Please close the open underside of the relay's housing and carry the two slides that run across it.

Datum: housing underside z 0, centreline x 0, front face y 0.
- Opening: x ±21.4, y 1.3 to 48.8. Above it the left wall's inner face is at x -21.3.
- Bay partitions, 1 mm thick, end at z 3.6. They stand at x -11.1, -0.3 and 10.4; ahead of y 15 the first is at -12.6.
- Slides, 1 mm thick: undersides at z 2.4, at y 25 to 29 and 38 to 41.8. They reach x -20.25 when cold.
- A lever under them, in the right bay, takes z 1.3 to 2.3.
- Windows in the front and rear walls: x ±18.2, 4 mm wide, z 5.2 to 6.7.

The left bay holds a 690 V pole, so the seam along that wall needs a longer path. Cabinet air up to 55 °C; 200,000 a year.

The cover is a 1.2 mm plate, 42.6 × 47.1 mm, which drops into the opening and stays 0.1 mm under the lever.

Ribs 1 mm wide continue the partitions down to the plate, jog included, and so close the bays. Between y 24.9 and 41.9 they are cut down to z 2.4: the slides rest there with 0.1 mm beside them, and sloped ends lead them in.

Along the left edge an upright wall rises to z 8 inside the housing wall and laps the seam. Its inner face, at x -20.3, just clears the slides in the cold.

Four fingers, 0.8 mm thick, snap into the windows with 0.6 mm barbs. They bend about 0.5 mm over 4 mm, a strain of 1.5 × 0.8 × 0.5/4² = 3.8 %. That is too much for a glass-filled grade, so the cover is moulded in unfilled PA6 V0. The core rises beside the plate to form the barbs.

CAD program (CadQuery, mm):

```python
"""Slide cover."""

import math

import cadquery as cq

DRAFT = 0.55
WALL = 1.2
RIB = 1.0
PLAY = 0.2
BARB = 0.6
SIDES = (-1, 1)
WIDTH, DEPTH = 45, 50
HALF, INNER = WIDTH / 2, 21.4
LOW_WINDOW_X, LOW_WINDOW_W, LOW_WINDOW_Z = 18.2, 4, (5.2, 6.7)
LOW_WINDOW_Y = ((0, 1.5), (DEPTH - 1.4, DEPTH))
BAY_X = ((-INNER, -11.6), (-10.6, -0.8), (0.2, 9.9), (10.9, INNER))
FORE_X = ((-INNER, -13.1), (-12.1, BAY_X[1][1]), *BAY_X[2:])  # the bays ahead of the jog in the first partition
BAY_Y = (15.8, DEPTH - WALL)
BAY_Z = 3.6
SLIDE_Z = 2.4
APRON_X, APRON_Z = (-21.25, -20.3), (8, 36)  # the apron rises to the first height and laps the seam beside the left bay's pole, for 10 mm to the outside; the second height is not used here
PUSH_Y, FOLLOWER_Y = (38, 41.8), (25, 29)


def about(middle, size):
    return middle - size / 2, middle + size / 2


def pad(x, y, z, draft=DRAFT):
    """A block over the spans x, y and z."""
    outline = (
        cq.Workplane("XY", origin=(sum(x) / 2, sum(y) / 2, z[0]))
        .rect(x[1] - x[0], y[1] - y[0])
    )
    return outline.extrude(z[1] - z[0], taper=draft)


(_, front), (back, _) = LOW_WINDOW_Y
cover = pad(about(0, 2 * INNER - PLAY), (front, back), (0, WALL), 0)
for bays, y in ((FORE_X, (front, BAY_Y[0])), (BAY_X, (BAY_Y[0] - RIB, back))):  # ribs under the partitions carry the slides
    for (_, left), (right, _) in zip(bays, bays[1:]):
        cover = cover.union(pad((left, right), y, (WALL, BAY_Z), 0))
cover = cover.union(pad((FORE_X[0][1], BAY_X[0][1]), (BAY_Y[0] - RIB, BAY_Y[0]), (WALL, BAY_Z), 0))

slide_y = (FOLLOWER_Y[0] - 2 * PLAY, PUSH_Y[1] + 2 * PLAY)
slope = (BAY_Z - SLIDE_Z) * math.tan(math.radians(14))
cover = cover.cut(
    cq.Workplane("YZ")
    .polyline([
        (slide_y[0], BAY_Z), (slide_y[0] + slope, SLIDE_Z),
        (slide_y[1] - slope, SLIDE_Z), (slide_y[1], BAY_Z),
    ])
    .close()
    .extrude(HALF, both=True)
)

cover = cover.union(pad(APRON_X, (front + 2, back - 2), (WALL, APRON_Z[0])))
for side in SIDES:
    start, end = about(side * LOW_WINDOW_X, LOW_WINDOW_W - 2 * PLAY)
    for edge, out in ((front, -1), (back, 1)):
        cover = cover.union(
            cq.Workplane("YZ", origin=(start, 0, 0))
            .polyline([(edge + out * y, z) for y, z in (
                (-0.8, WALL), (0, WALL), (0, LOW_WINDOW_Z[0]), (BARB, LOW_WINDOW_Z[0]), (BARB, LOW_WINDOW_Z[0] + 0.3),
                (0, LOW_WINDOW_Z[1] - 0.1), (-0.7, LOW_WINDOW_Z[1] - 0.1))])
            .close()
            .extrude(end - start)
        )

result = cover
```
